We need the upright lower limb of a one-sided arm that carries a tilting camera under a jib. Take the tilt axis as datum, at the point where the limb's centreline crosses it.

- **Below:** a round aluminium bearing housing, 50 mm across, lies along the tilt axis. It runs from 48 mm on the camera side to 43 mm on the outer side. The limb stands on it and is joined to it for good.
- **Above:** a hollow aluminium limb leans 45° towards the camera. It measures 70 mm in the arm's plane and 50 mm across it. The centrelines meet 327.5 mm above the datum, and the outer faces should run on flush.
- **Cables:** a 15 mm loom comes down inside and leaves through the outer face, 80 mm up. Its rubber grommet fits a 24 mm hole in a 3 mm wall.

The 15 kg camera hangs 255 mm to one side, and its weight doubles when the boom stops. It works outdoors. 100 a year.

The camera bends the limb with 15 × 9.81 × 2 × 0.255 = 75 N m, and a loom has to run inside, so a closed box suits both. I take 6061-T6 box, 70 x 50 with a 3 mm wall, which welds to both neighbours and fits the grommet. Above the foot, the weakest section is at the 24 mm hole. About 9,700 mm³ is left there, so the stress is 8 MPa, low even for metal softened by welding.

The tube is sawn at 22.5° at the top, so that it meets the diagonal in a mitre of equal outlines. The outer face is the longer one.

The foot is milled to a 50 mm cylinder and sits on the housing like a saddle. I stop its tips 9 mm above the axis, because carried further down they would thin to feather edges that burn away in welding. The loom's hole goes through the outer wall only.

The model, in FreeCAD:

```python
"""Large arm leg, lying along x: the origin is the datum on the tilt axis, +x points up and +z to the outer side."""

import math
import FreeCAD as App
import Part
from FreeCAD import Vector

HOUSING_D = 50
ARM_DEPTH = 50
ARM_WALL = 3
ARM_CORNER = 1
BEND = 45
MITRE = math.tan(math.radians(BEND / 2))
LEG_FOOT = 9  # the coped leg's tips end this far above the tilt axis
LARGE_W = 70
LARGE_OUT = 278
LARGE_RISE = 201
LARGE_DROP = 543
LOOM_HOLE_D, LOOM_HOLE_UP = 24, 80


def box_tube(width, start, end, mitred_start, mitred_end):
    """A length of box tube along x; +z is the outside of the arm's bends."""
    long = end - start + 2 * width
    outside = Part.makeBox(long, ARM_DEPTH, width, Vector(start - width, -ARM_DEPTH / 2, -width / 2))
    corners = [e for e in outside.Edges if e.BoundBox.YLength < 0.01 and e.BoundBox.ZLength < 0.01]
    outside = outside.makeFillet(ARM_CORNER, corners)
    inside = Part.makeBox(
        long,
        ARM_DEPTH - 2 * ARM_WALL,
        width - 2 * ARM_WALL,
        Vector(start - width, -ARM_DEPTH / 2 + ARM_WALL, -width / 2 + ARM_WALL),
    )
    tube = outside.cut(inside)

    # side view between the two end cuts
    lean_start = width * MITRE * mitred_start
    lean_end = width * MITRE * mitred_end
    side = Part.makePolygon([
        Vector(start + lean_start, -ARM_DEPTH, -width),
        Vector(end - lean_end, -ARM_DEPTH, -width),
        Vector(end + lean_end, -ARM_DEPTH, width),
        Vector(start - lean_start, -ARM_DEPTH, width),
        Vector(start + lean_start, -ARM_DEPTH, -width),
    ])
    return tube.common(Part.Face(side).extrude(Vector(0, 2 * ARM_DEPTH, 0)))


def arm_lengths(width, out, rise, drop):
    """Along the middle line: pan axis to the first mitre, mitre to mitre, and on to the tilt axis."""
    return out - rise - width / 2 * MITRE, rise / math.sin(math.radians(BEND)) - width * MITRE, drop - rise - width / 2 * MITRE


LARGE_LENGTHS = arm_lengths(LARGE_W, LARGE_OUT, LARGE_RISE, LARGE_DROP)
width = LARGE_W
length = LARGE_LENGTHS[2]
hole = LOOM_HOLE_D
hole_up = LOOM_HOLE_UP

tube = box_tube(width, LEG_FOOT, length, False, True)
# turned so that the cylinder's seam stays clear of the leg
housing = Part.makeCylinder(HOUSING_D / 2, 2 * width, Vector(0, 0, -width))
housing = housing.rotated(Vector(0, 0, 0), Vector(0, 0, 1), 180)
loom_hole = Part.makeCylinder(hole / 2, width, Vector(hole_up, 0, 0))

result = tube.cut(housing).cut(loom_hole).removeSplitter()
Part.show(result)
```
